A submersible servo that moves the right elevon has to come out of the closed wing for service, together with the lid over it. The lid fills an opening 84 × 57 in the upper skin, centred at x 456, z 329.5 (x from the centre line, z from the feet, y from the chord plane, back negative). Under the opening a frame offers a ledge 3 wide, 1.12 below the outer surface, and takes 2.2 mm screws at ±38 and ±24.5 from the centre.

The servo's case is 40 × 20, with fixing holes 48 × 10 apart. It runs from x 463.25 to 500.25, its outboard end under the frame, which is hollowed there to clear it. Its output axis lies along x at y -26, z 324; the case is centred at y -16, and its tabs bear on a face at x 473.25. The 35 mm arm, at x 456, swings from -38° to 32° through the lid. Peak torque is 3 N m, rod force about 105 N along z. Sea water; 40 a year.

Making lid and servo bracket one piece lets the servo lift out once the plug is taken off its cable, the rod is off and four screws are undone. The case reaches 5.25 mm under the ledge, so the lid is first raised 3 mm and slid 7 mm toward the centre line, then lifted clear. That shape, curved outside with a hanging flange, suits powder printing in PA12; at 40 a year a mould isn't worth its cost.

The plate is 83.2 × 56.2 mm, leaving a 0.4 mm gap all round, and 1.42 mm thick, of which 0.3 stands proud of the skin. A slot 10 × 50 mm passes the moving arm.

The servo's tabs sit on a flange 5 mm thick, with four 4 mm holes for M3 inserts. Two cheeks, each 2 mm thick, run past the case on both sides. They tie the flange to the lid and, 20.6 mm apart along z, take the servo's torque as a push and a pull. Around their roots the plate is thickened to 3.2 mm below the surface. The case has 0.3 mm clearance a side.

The model, in FreeCAD:

```python
"""Right servo cover."""

import math
import FreeCAD as App
import Part
from FreeCAD import Vector

BACK, BELLY = -1, 1
RIGHT, LEFT = 1, -1
SIDES = (RIGHT, LEFT)
GLUE = 0.12  # bond line
SEAM = 0.4  # gap round hatches and covers
REACH = 200  # length of a cut that goes right through
TIP_X = 908
LE_ROOT, LE_TIP = 643, 338
TE_ROOT, TE_TIP = 51, 45
THICKNESS, CREST = 0.21, 0.3
TE_LAND = 1  # keeps the skins apart: the wing floods and drains along its trailing edge
SKIN = 1.0
LINING = SKIN + GLUE
BLEND_X = (300, 340)
FRAME_DEPTH = 3.2
FRAME_LEDGE = 3
PLATE = 1.5
RIB_X = {"Servo": 474}
SERVO_Y = -26
SERVO_Z = 324
ARM_X = 456
SERVO_CASE = (40, 20)
SERVO_OFFSET = 10
SERVO_HOLES = (48, 10)
COVER, COVER_Z, COVER_SLOT = (84, 57), 329.5, (10, 50)
SERVO_FLANGE = 5
SERVO_CHEEK = 2
COVER_SCREWS = [(ARM_X + a * (COVER[0] / 2 - 4), COVER_Z + b * (COVER[1] / 2 - 4)) for a in SIDES for b in SIDES]
CLEAR = {2.2: 2.5}


def leading(x):
    return LE_ROOT + (LE_TIP - LE_ROOT) * abs(x) / TIP_X


def trailing(x):
    return TE_ROOT + (TE_TIP - TE_ROOT) * abs(x) / TIP_X


def chord_point(x, share):
    return leading(x) - share * (leading(x) - trailing(x))


def crown(x, z):
    """Height over the chord plane behind the crest; ahead of it, the level to which the flank climbs."""
    chord = leading(x) - trailing(x)
    u = max((leading(x) - z) / chord, CREST)
    height = 5 * THICKNESS * chord * (0.2969 * u ** 0.5 - 0.126 * u - 0.3516 * u ** 2 + 0.2843 * u ** 3 - 0.1015 * u ** 4)
    return height + TE_LAND * ((u - CREST) / (1 - CREST)) ** 2


def flank(u):
    """Share of the crown's height, from the outline (u = 0) to the shoulder (u = 1)."""
    return math.sqrt(1 - max(1 - u, 0) ** 2.33)


def row_points(x, side):
    z0, z1 = leading(x), chord_point(x, CREST)
    plan = [(z0 + (z1 - z0) * u, u) for u in (0, 0.012, 0.05, 0.12, 0.22, 0.35, 0.5, 0.66, 0.83, 1)]
    width, run, count = z0 - z1, z1 - trailing(x), 10
    start = 0.16 * width * count / run
    for t in (k / count for k in range(1, count + 1)):
        aft = run * (start * t + (1 - start) * t * t * (0.25 + 1.75 * t - t * t))
        plan.append((z1 - aft, 1 + aft / width))
    return [Vector(x, side * crown(x, z) * flank(u), z) for z, u in plan]


def aerofoil(x, side, depth):
    """The row of points at x, moved depth under the surface."""
    here, after = row_points(x, side), row_points(x + 1, side)
    out = []
    for j, p in enumerate(here):
        steps = [b - a for a, b in zip(here[j - 1:j + 1], here[j:j + 2])] if j else [Vector(0, side, 0)]
        along = Vector()
        for s in steps:
            along = along + s * (1 / s.Length ** 2)
        normal = (after[j] - p).cross(along).normalize() * side
        q = p - Vector(0, normal.y, normal.z) * (depth / (1 - normal.x ** 2))
        out.append(Vector(q.x, side * max(side * q.y, 0.2) if j else 0, q.z if j < len(here) - 1 else p.z))
    return out


def curve(points):
    spline = Part.BSplineCurve()
    spline.interpolate(
        Points=points,
        Parameters=[float(i) for i in range(len(points))],
        InitialTangent=Vector(0, points[1].y, 0),
        FinalTangent=points[-1] * 1.5 - points[-2] * 2 + points[-3] * 0.5,
    )
    return spline.toShape()


def section(one, other):
    """A closed section between two rows of points."""
    nose = [Part.makeLine(other[0], one[0])] if (one[0] - other[0]).Length > 0.5 else []
    other = other if nose else [one[0], *other[1:]]
    return Part.Wire([curve(one), Part.makeLine(one[-1], other[-1]), curve(other), *nose])


def wing_section(x, depth):
    return section(aerofoil(x, BACK, depth), aerofoil(x, BELLY, depth))


def wing_body(x0, x1, depth):
    return Part.makeLoft([wing_section(x, depth) for x in (x0, x1)], True, True)


def wing_layer(side, outer, inner):
    return Part.makeLoft([section(aerofoil(x, side, outer), aerofoil(x, side, inner)) for x in (BLEND_X[1], TIP_X)], True, True)


def seat(x, z, side=BACK):
    """The point and the normal of the outside of the skin over (x, z)."""
    skin = Part.makeRuledSurface(*[curve(aerofoil(v, side, 0)) for v in (BLEND_X[1], TIP_X)]).Faces[0]
    line = Part.makeLine(Vector(x, side * REACH, z), Vector(x, 0, z))
    point = skin.section(line).Vertexes[0].Point
    return point, skin.normalAt(*skin.Surface.parameter(point))


def block(x0, x1, y0, y1, z0, z1):
    return Part.makeBox(x1 - x0, y1 - y0, z1 - z0, Vector(x0, y0, z0))


def rod(point, normal, d, start, end):
    """A cylinder along the normal."""
    return Part.makeCylinder(d / 2, end - start, point + normal * start, normal)


def rounded_block(x, z, width, height, radius):
    """A block through the back of the wing, centred on (x, z), with rounded corners."""
    body = block(x - width / 2, x + width / 2, -REACH, 0, z - height / 2, z + height / 2)
    return body.makeFillet(radius, [e for e in body.Edges if e.BoundBox.YLength > REACH / 2])


SERVO_FACE_X = RIB_X["Servo"] - PLATE / 2


def make_right_servo_cover():
    """The servo hangs under it on a flange between two cheeks, and lifts out with it"""
    x0, x1 = ARM_X + 6, ARM_X + COVER[0] / 2 - 9
    y, inside, foot = SERVO_Y + SERVO_OFFSET, SERVO_CASE[1] / 2 + 0.3, SERVO_Y + SERVO_OFFSET + SERVO_HOLES[0] / 2 + 4.5

    lining = wing_layer(BACK, SKIN / 4, FRAME_DEPTH)
    doubler = []
    for s in SIDES:
        span = sorted((SERVO_Z + s * (inside + 1), COVER_Z + s * (COVER[1] / 2 - FRAME_LEDGE - SEAM)))
        doubler.append(block(x0, x1, -REACH, 0, *span).common(lining))

    half = inside + SERVO_CHEEK
    outline = [(x0, -60), (x1, -60), (x1, SERVO_Y), (SERVO_FACE_X + SERVO_FLANGE, foot), (SERVO_FACE_X, foot), (x0, SERVO_Y), (x0, -60)]
    profile = Part.makePolygon([Vector(px, py, SERVO_Z - half) for px, py in outline])
    bracket = Part.Face(profile).extrude(Vector(0, 0, 2 * half))
    for span in ((0, SERVO_FACE_X), (SERVO_FACE_X + SERVO_FLANGE, TIP_X)):
        bracket = bracket.cut(block(*span, -REACH, REACH, SERVO_Z - inside, SERVO_Z + inside))
    case = SERVO_CASE[0] / 2 + 0.3
    bracket = bracket.cut(block(0, TIP_X, y - case, y + case, SERVO_Z - inside, SERVO_Z + inside))
    for a in SIDES:
        for b in SIDES:
            centre = Vector(0, y + a * SERVO_HOLES[0] / 2, SERVO_Z + b * SERVO_HOLES[1] / 2)
            bracket = bracket.cut(Part.makeCylinder(2, TIP_X, centre, Vector(1, 0, 0)))
    bracket = bracket.common(wing_body(x0 - 5, x1 + 5, SKIN / 2))

    part = rounded_block(ARM_X, COVER_Z, COVER[0] - 2 * SEAM, COVER[1] - 2 * SEAM, 1.6)
    part = part.cut(rounded_block(ARM_X - 1.5, COVER_Z, *COVER_SLOT, 1))
    part = part.common(wing_layer(BACK, -0.3, LINING))
    for p in COVER_SCREWS:
        part = part.cut(rod(*seat(*p), CLEAR[2.2], -3, 3))
    return part.multiFuse([*doubler, bracket]).removeSplitter()


result = make_right_servo_cover()
Part.show(result)
```
